- Job: carry one end of a harvester's ground roller on its lever. The stub stands still and the roller turns about it.
- Lever: 10 mm thick, with an 11 mm hole on the roller's axis. Its inner face is the datum.
- Bearing: sealed 6003, of 17 x 35 x 10 mm, already pressed into the roller. Its near side is 12 mm from the datum, and its inner ring is 22.8 mm across.
- The stub must locate the roller endways without touching the bearing's seal.
- Load: 480 N upward at the bearing.
- The roller must come out without a bearing puller.
- Environment: soil, water and leaf sap.

Background: the roller carries the machine's front at walking pace. 50 stubs are made a year.

With soil and water all round, I turn the stub from 304 stainless and leave it bare.

The load always points the same way on the still inner ring, so the ring needs no press fit. A journal of 16.99 mm slips in and out by hand. It is 11 mm long, 1 mm more than the bearing, so the ring sits wholly on the full diameter.

Next comes a shoulder 12 mm long, which fills the space to the lever. At 21 mm across it bears on the inner ring and stays inside its 22.8 mm edge, clear of the seal.

An M10 thread runs right through, for a bolt from outside the lever. That leaves 3.5 mm of wall in the journal. Bending at the shoulder is 480 N x 5 mm over 425 mm³, about 6 MPa, so the wall is ample.

Round all over and loose in the bearing, the stub would spin with the bolt, and the roller might not come out. So the shoulder has two flats 17 mm apart, running 9 mm from the lever's end, for an open spanner in the 12 mm gap. The last 3 mm stay round for the bearing. The flats again leave 3.5 mm of wall, and bending at the lever, 480 N x 17 mm over at least 425 mm³, stays under 20 MPa.

CAD program (build123d, mm):

```python
"""Ground roller stub. Z runs from the journal's free end toward the lever, whose inner face, the datum, lies at z = 23."""

import math
from build123d import *

BEARINGS = {6001: (12, 28, 8, 17.1), 6003: (17, 35, 10, 22.8), 6005: (25, 47, 12, 32)}  # bore, outside, width, inner ring
STUB_FIT = -0.01  # g6: a roller's inner rings stand still, and slip on; these bearings have C3 clearance
LEAD_IN = 0.5
CAP_RIM = 2
LEVER_X = 686
GROUND_HALF = 672
FLATS, FLATS_L = 17, 9  # across the spanner flats, and their length from the lever
CUT = Mode.SUBTRACT
ALONG_X = (0, 90, 0)


def cross_holes(places, diameter, along=ALONG_X, length=200):
    with Locations(*places):
        Cylinder(diameter / 2, length, rotation=along, mode=CUT)


def revolved(points, mode=Mode.ADD):
    """Revolves (radius, z) points about Z."""
    with BuildSketch(Plane.XZ) as section:
        with BuildLine():
            Polyline(*points, close=True)
        make_face()
    revolve(section.sketch, Axis.Z, mode=mode)


def stepped(steps, start=0, lead=LEAD_IN):
    """A round body from (diameter, length) steps up Z, each outside corner chamfered."""
    points, z = [(0, start)], start
    for k, (d, length) in enumerate(steps):
        before, after = steps[k - 1][0] if k else 0, steps[k + 1][0] if k + 1 < len(steps) else 0
        points += [(d / 2 - lead, z), (d / 2, z + lead)] if d - before > 2 * lead else [(d / 2, z)]
        z += length
        points += [(d / 2, z - lead), (d / 2 - lead, z)] if d - after > 2 * lead else [(d / 2, z)]
    revolved([*points, (0, z)])


def roller_stub(bearing, shoulder, size, *flange):
    """Carries a roller's bearing; a bolt through the lever holds it."""
    bore, _, width, inner = BEARINGS[bearing]
    with BuildPart() as part:
        stepped([(bore + STUB_FIT, width + 1), (math.floor(inner) - 1, shoulder), *flange])
        cross_holes([(0, 0)], size, (0, 0, 0))
    return part.part


def make_ground_roller_stub():
    """Two flats let an open spanner hold the stub while its bolt is turned; the shoulder stays round at the bearing."""
    shoulder = LEVER_X - GROUND_HALF - CAP_RIM
    lever = BEARINGS[6003][2] + 1 + shoulder
    with BuildPart() as part:
        add(roller_stub(6003, shoulder, 10))
        with Locations(*[(0, way * (FLATS + 20) / 2, lever) for way in (1, -1)]):
            Box(40, 20, 2 * FLATS_L, mode=CUT)
    return part.part


result = make_ground_roller_stub()
```
